Each driven wheel of a cart runs on two sealed ball bearings, pressed into one hub. This ring keeps them apart.

The interfaces:
- hub bore 41.98 mm, with 30 mm between its shoulder and its circlip groove;
- two bearings of 20 x 42 x 12 mm, whose inner rings reach out to about 27 mm diameter and turn against the outer rings;
- the second bearing is pressed home against this ring with up to 2 kN, and none of that may pass through the balls.

It turns with the hub, is greased at most and never seen. 80 a year.

Two 12 mm bearings in a 30 mm seat leave 6 mm, so that is the length. The press force must run from outer ring to outer ring. The ring therefore lies at the outside: 41.8 mm, which drops freely into the 41.98 mm bore, with a 36 mm hole that stays 4.5 mm clear of the inner rings all round.

With 0.3 mm chamfers, a land 2.3 mm wide remains, about 280 mm². The 2 kN press force gives 7 MPa, so aluminium 6061 is strong enough.

It is turned and parted off from bar. The two faces should be parallel, because they line up the bearings; the rest is uncritical. The chamfers on all four edges keep burrs off the bearings and make the ring fit either way round.

CAD program (build123d, mm):

```python
"""Wheel spacer."""

from build123d import *

WHEEL_BEARING, SWIVEL_BEARING = (20, 42, 12), (25, 52, 15)  # 6004, 6205
WHEEL_SPACER, SWIVEL_SPACER = 6, 30
ROD_D = 16
BALL_BUSH, BUSH_SPACER = (ROD_D, 28, 37), 16


def broken(profile):
    """The corners (r, z) of a turned section; a third number chamfers that corner."""
    points = []
    for before, corner, after in zip(profile[-1:] + profile, profile, profile[1:] + profile[:1]):
        here = Vector(corner[:2])
        ends = [here + (Vector(other[:2]) - here).normalized() * corner[2] for other in (before, after)] if len(corner) > 2 else [here]
        points += [(p.X, p.Y) for p in ends]
    return points


def turned_section(profile):
    with BuildSketch(Plane.XZ) as section:
        Polygon(*broken(profile), align=None)
    return section.sketch


def spacer_section(bore, outside, length):
    return [(bore / 2, 0, 0.3), (outside / 2, 0, 0.3), (outside / 2, length, 0.3), (bore / 2, length, 0.3)]


WHEEL_RING, SWIVEL_RING, BUSH_RING = ((seat - 6, seat - 0.2, length) for seat, length in ((WHEEL_BEARING[1], WHEEL_SPACER), (SWIVEL_BEARING[1], SWIVEL_SPACER), (BALL_BUSH[1], BUSH_SPACER)))
size = WHEEL_RING

with BuildPart() as ring:
    revolve(turned_section(spacer_section(*size)), Axis.Z)

result = ring.part
```
